- Hangs on the end of a palletizing robot's forearm and carries the tool's motor and reducer. A rod keeps it level.
- Datum: the middle of the pivot axis; x forward, y left, z up.
- Forearm end: 98 mm wide over its dust seals, 41 mm in radius. The forearm lies behind and swings from 30° up to 100° down. Its pin and sleeve are both 25 mm in diameter; the pin's flange and the sleeve's cap are each held by four M6 screws on a 52 mm circle.
- Reducer: vertical axis at x 160, mounting face at z -104, 68 mm pilot, eight M5 screws on a 98 mm circle.
- Motor plate: 92 mm across, seat at z -78, 63 mm spigot, four M5 screws in a rectangle 74 mm along x and 36 mm along y. The motor is 60 mm square and stands above it.
- Levelling stud: 24 mm, at x 128, z 140; the rod's eye starts at y 83.
- On the right side, at y -67: the tool socket's bracket, two M5 screws at x 114, z -84 and -60; the cable clip's post, M5, at x 47, z -17.
- Buffer toward the forearm: 28 mm high, 22 mm wide, its seat at x 102, centred on y 38, z 98; two M4 screws 14 mm apart.
- Grease plug for the reducer: M10 x 1, at the front, z -84.
- Load: 25 kg on the tool; about 2 kN in the rod in a fast move.
- 400 a year, indoors.

This weight rides at the end of the arm, so it is aluminium: A356, sand-cast on its side between two cores and heat-treated to T6. A pattern suits 400 a year better than a die.

Two 16 mm ears straddle the forearm with their inner faces at y ±51, which leaves 2 mm beside each dust seal. Bosses out to ±80 give the pin and sleeve 29 mm of bore each side, bored in line.

Only the left ear rises to the levelling stud. The rod pulls about 14.5 mm outside the boss, so 2 kN bends the stud with 29 N m. A boss 42 mm long holds it. A window takes weight out of that ear.

Ahead of the ears is a round bowl, 67 mm in outer radius. Its floor is 26 mm thick between the two machined seats, with one 63 mm bore and the 68 mm pilot below, so motor and reducer share an axis.

The model, in CadQuery:

```python
"""Wrist housing."""

import math
import cadquery as cq

UP, DOWN, LEFT, RIGHT, FRONT, BACK = (0, 0, 1), (0, 0, -1), (0, 1, 0), (0, -1, 0), (1, 0, 0), (-1, 0, 0)
CENTRE = ((0, 0),)


class Round:
    """A boss that an outline runs round."""

    def __init__(self, x, y, r):
        self.x, self.y, self.r = x, y, r


class Screws:
    """stack: from the outer face to the tapped one; washer: its width; fine: a pitch."""

    def __init__(self, m, length, spots, stack, sink=0, washer=0, fine=0):
        self.m, self.length, self.spots, self.stack = m, length, spots, stack
        self.sink, self.washer, self.fine = sink, washer, fine


def facing(way, x=0, y=0, z=0):
    """A plane whose z points out of a face."""
    return cq.Plane(origin=(x, y, z), xDir=LEFT if way[0] else FRONT, normal=way)


def polar(r, degrees):
    return r * math.cos(math.radians(degrees)), r * math.sin(math.radians(degrees))


def circle(d, count, start=0):
    return tuple(polar(d / 2, start + k * 360 / count) for k in range(count))


def grid(across, along):
    return tuple((x * across / 2, y * along / 2) for x, y in ((1, 1), (-1, 1), (-1, -1), (1, -1)))


PITCH = {3: 0.5, 4: 0.7, 5: 0.8, 6: 1, 8: 1.25, 10: 1.5, 12: 1.75}
TAP_DRILL = {3: 2.5, 4: 3.3, 5: 4.2, 6: 5, 8: 6.8, 10: 8.5, 12: 10.2}
LEAD = 0.5
J4_X = 160
HORN = (128, 140)
PLAIN_5_WIDTH = 1
PLUG = Screws(10, 8, CENTRE, 0, fine=1)  # DIN 906 M10 x 1: it tightens on its taper of 1:16, which is drawn parallel
PILOT = 3
CLIP_SCREW = Screws(5, 10, CENTRE, 1.6)
WRIST_POST_SPOT = (47, -17)
HORN_BUFFER_SCREWS = Screws(4, 16, circle(14, 2), 17, 9)  # the buffer catches the wrist when a levelling rod is off
BOWL_R, BOWL_IN, BOWL_TOP, BOWL_BOTTOM, J4_SEAT_Z = 67, 51, -48, -96, -78
COLLAR_D, COLLAR_Z, J4_SEAT_D, J4_BORE = 122, -104, 93, 63
ZERO_FLAT, ZERO_SLOT, ZERO_LENGTH = 0.6, 3, 7  # a blade laid in the slots of this collar and of the tool's flange below sets the zero of J4, the axis on which the tool turns
WRIST_BOSS_D, WRIST_BOSS_Y, HORN_BOSS_D, HORN_BOSS_IN = 68, 80, 58, 38
RIGHT_EAR = (Round(0, 0, 39), (82, BOWL_BOTTOM, 10), (J4_X, BOWL_BOTTOM), (J4_X, BOWL_TOP), (104, BOWL_TOP, 100))
HORN_SIDE = (Round(0, 0, 42), (78, BOWL_BOTTOM, 10), (J4_X, BOWL_BOTTOM), (J4_X, 70), (165, 72), Round(*HORN, 37))
HORN_WINDOW = ((134, 72, 5), (76, 94, 8), (39, 57, 10), (42, 6, 30), (80, -30, 60), (134, -50, 12))
BOWL_EDGE, HORN_FOOT = 3, BOWL_TOP - 5
HORN_SWEEP = ((J4_X, HORN_FOOT), (232, HORN_FOOT), (176, -10, 90), (165, 72), (J4_X, 72))
WRIST_FLOOR = ((84, BOWL_BOTTOM), (J4_X, BOWL_BOTTOM), (J4_X, -82), (68, -82, 2))
HORN_LUG, HORN_LUG_Y = ((102, 82, 2), (122, 78, 4), (122, 108, 4), (102, 114, 2)), 26
UNDER_HORN_BUFFER = cq.Plane(origin=(HORN_LUG[0][0], 38, 98), xDir=DOWN, normal=BACK)
WRIST_PLUG, WRIST_PORT_D, WRIST_PORT_SPOT = facing(FRONT, J4_X + BOWL_R, 0, -84), 4, (0, -2)
BRACKET_SCREWS = Screws(5, 12, ((2, -12), (2, 12)), 2, 0, PLAIN_5_WIDTH)
BRACKET_SPOT = (112, -72)
WAVE_FLANGE_WIDTH = 10
WAVE_PILOT_D = 68
WAVE_SCREWS = Screws(5, 20, circle(98, 8, 22.5), WAVE_FLANGE_WIDTH)
PLATE_SCREWS = Screws(5, 20, grid(74, 36), 8)
PIN_D = 25
STUD_D = 24
WRIST_SCREWS = Screws(6, 16, circle(52, 4), 6)


def tangent(a, b):
    """The straight from circle a to circle b, as its outward normal; a positive radius lies to its left."""
    x, y = b.x - a.x, b.y - a.y
    heading = math.atan2(y, x) - math.asin((b.r - a.r) / math.hypot(x, y))
    return cq.Vector(math.sin(heading), -math.cos(heading))


def turns(corners):
    """Start and end of each arc of an outline."""
    marks = [c if isinstance(c, Round) else Round(c[0], c[1], 0) for c in corners]
    sides = [tangent(a, b) for a, b in zip(marks, marks[1:] + marks[:1])]
    arcs = []
    for corner, mark, before, after in zip(corners, marks, sides[-1:] + sides, sides):
        centre, radius = cq.Vector(mark.x, mark.y), mark.r
        if not isinstance(corner, Round) and len(corner) > 2:
            radius = math.copysign(corner[2], before.cross(after).z)
            centre -= (before + after) * (radius / (1 + before.dot(after)))
        arcs.append((centre + before * radius, centre + after * radius))
    return arcs


def outline(corners, y=0):
    """A closed side outline round bosses and through corners (x, z, radius), anticlockwise."""
    arcs = turns(corners)
    path = cq.Workplane("XZ", origin=(0, y, 0)).moveTo(arcs[-1][1].x, arcs[-1][1].y)
    for start, end in arcs:
        path = path.lineTo(start.x, start.y)
        if (end - start).Length > 1e-6:
            path = path.tangentArcPoint((end.x, end.y), relative=False)
    return path.close()


def slab(corners, y0, y1):
    """A side outline (x, z), from y0 to y1."""
    return outline(corners, y0).extrude(y0 - y1)


def spun(points, place):
    """A section (radius, z, corner radius) revolved about the place's z."""
    solid = outline(points).revolve(360, (0, 0, 0), (0, 1, 0)).val()
    return cq.Workplane(obj=solid.moved(cq.Location(place)))


def rim(piece, centre):
    """The round edge about a centre."""
    return piece.edges(cq.selectors.NearestToPointSelector(centre.toTuple()))


def add_boss(casting, place, d, height, draft, root):
    """A round boss whose face, d across, lies at the place, with a fillet at its root."""
    depth = height + 1
    boss = spun(((0, -depth), (d / 2 + depth * math.tan(math.radians(draft)), -depth), (d / 2, 0), (0, 0)), place)
    return rim(casting.union(boss), place.origin - place.zDir * height).fillet(root)


def bore(piece, place, d, depth):
    """A round seat with a lead-in."""
    return piece.cut(spun(((0, -depth), (d / 2, -depth), (d / 2, -LEAD), (d / 2 + LEAD, 0), (0, 0)), place))


def drill(piece, place, spots, d, depth):
    return piece.cut(cq.Workplane(place).pushPoints(spots).circle(d / 2).extrude(-depth))


def thread_pitch(screws):
    return screws.fine or PITCH[screws.m]


def tap_drill(screws):
    return screws.m - screws.fine if screws.fine else TAP_DRILL[screws.m]


def thread_depth(screws):
    return math.ceil(screws.length + screws.sink - screws.washer - screws.stack + 2 * thread_pitch(screws))


def tap(piece, place, screws):
    """Blind tapped holes in the face at the place."""
    piece = drill(piece, place, screws.spots, screws.m, thread_depth(screws))
    return drill(piece, place, screws.spots, tap_drill(screws), thread_depth(screws) + 2 * thread_pitch(screws))


def zero_mark(piece, place, d, length):
    """A flat with a round-bottomed slot on the +x side of a drum, from its end at the place."""
    flat = d / 2 - ZERO_FLAT
    piece = piece.cut(cq.Workplane(place).center(flat + 2, 0).rect(4, d / 2).extrude(-length))
    return drill(piece, place, [(flat, 0)], ZERO_SLOT, length)


ON_EARS = [facing(way, y=way[1] * WRIST_BOSS_Y) for way in (RIGHT, LEFT)]
ON_HORN, IN_HORN = facing(LEFT, HORN[0], WRIST_BOSS_Y, HORN[1]), facing(RIGHT, HORN[0], HORN_BOSS_IN, HORN[1])
ON_J4_SEAT, UNDER_BOWL = facing(UP, J4_X, 0, J4_SEAT_Z), facing(DOWN, J4_X, 0, COLLAR_Z)
UNDER_BRACKET = facing(RIGHT, BRACKET_SPOT[0], -BOWL_R, BRACKET_SPOT[1])
UNDER_WRIST_POST = facing(RIGHT, WRIST_POST_SPOT[0], -BOWL_R, WRIST_POST_SPOT[1])


def wrist_body():
    axis = cq.Plane(origin=(J4_X, 0, 0), xDir=BACK, normal=UP)
    back = spun(((BOWL_IN, HORN_FOOT), (BOWL_R, HORN_FOOT), (BOWL_R, HORN[1]), (BOWL_IN, HORN[1])), axis)
    back = back.intersect(slab(HORN_SWEEP, 0, BOWL_R + 5))

    horn = slab(HORN_SIDE, BOWL_IN, BOWL_R)
    horn = horn.faces(">Y").edges().filter(lambda e: e.Center().x < J4_X - 1).fillet(BOWL_EDGE)
    ear = slab(RIGHT_EAR, -BOWL_IN, -BOWL_R)
    ear = ear.faces("<Y").edges().filter(lambda e: e.Center().x < J4_X - 1).fillet(BOWL_EDGE)

    body = horn.union(ear).union(back).cut(slab(HORN_WINDOW, BOWL_IN, BOWL_R))
    window = [e for face in body.faces("|Y").vals() for wire in face.innerWires() for e in wire.Edges()]
    body = body.newObject(window).fillet(BOWL_EDGE)

    body = body.union(slab(WRIST_FLOOR, -BOWL_IN, BOWL_IN))
    body = body.union(spun(
        ((0, COLLAR_Z), (COLLAR_D / 2, COLLAR_Z), (COLLAR_D / 2, BOWL_BOTTOM, 2.5), (BOWL_R, BOWL_BOTTOM, BOWL_EDGE), (BOWL_R, BOWL_TOP, BOWL_EDGE),
         (BOWL_IN, BOWL_TOP), (BOWL_IN, HORN_FOOT), (BOWL_IN - 1, J4_SEAT_Z + 3, 3), (0, J4_SEAT_Z + 3)), axis))

    for place in ON_EARS:
        body = add_boss(body, place, WRIST_BOSS_D, WRIST_BOSS_Y - BOWL_R, 8, 3)
    body = add_boss(body, ON_HORN, HORN_BOSS_D - 4, WRIST_BOSS_Y - BOWL_R, 20, 4)
    body = add_boss(body, IN_HORN, HORN_BOSS_D - 2, BOWL_IN - HORN_BOSS_IN, 8, 2)
    return body.union(slab(HORN_LUG, BOWL_IN + 4, HORN_LUG_Y))


wrist = wrist_body()

# Chamfers the rims of machined faces, which a hand meets.
for place in (*ON_EARS, ON_HORN, IN_HORN, UNDER_BOWL):
    wrist = rim(wrist, place.origin).chamfer(LEAD)

wrist = drill(wrist, facing(UP, J4_X, 0, J4_SEAT_Z + 4), CENTRE, J4_SEAT_D, 4)
wrist = bore(wrist, ON_J4_SEAT, J4_BORE, J4_SEAT_Z - COLLAR_Z)
wrist = tap(wrist, ON_J4_SEAT, PLATE_SCREWS)
wrist = zero_mark(wrist, UNDER_BOWL, COLLAR_D, ZERO_LENGTH)
wrist = bore(wrist, UNDER_BOWL, WAVE_PILOT_D, PILOT + 1)
wrist = tap(wrist, UNDER_BOWL, WAVE_SCREWS)
for place in ON_EARS:
    wrist = bore(wrist, place, PIN_D, WRIST_BOSS_Y - BOWL_IN)
    wrist = tap(wrist, place, WRIST_SCREWS)
wrist = bore(wrist, ON_HORN, STUD_D, WRIST_BOSS_Y - HORN_BOSS_IN)
wrist = tap(wrist, UNDER_HORN_BUFFER, HORN_BUFFER_SCREWS)
wrist = tap(wrist, UNDER_BRACKET, BRACKET_SCREWS)
wrist = tap(wrist, UNDER_WRIST_POST, CLIP_SCREW)
wrist = tap(wrist, WRIST_PLUG, PLUG)
wrist = drill(wrist, WRIST_PLUG, [WRIST_PORT_SPOT], WRIST_PORT_D, BOWL_R)

result = wrist
```
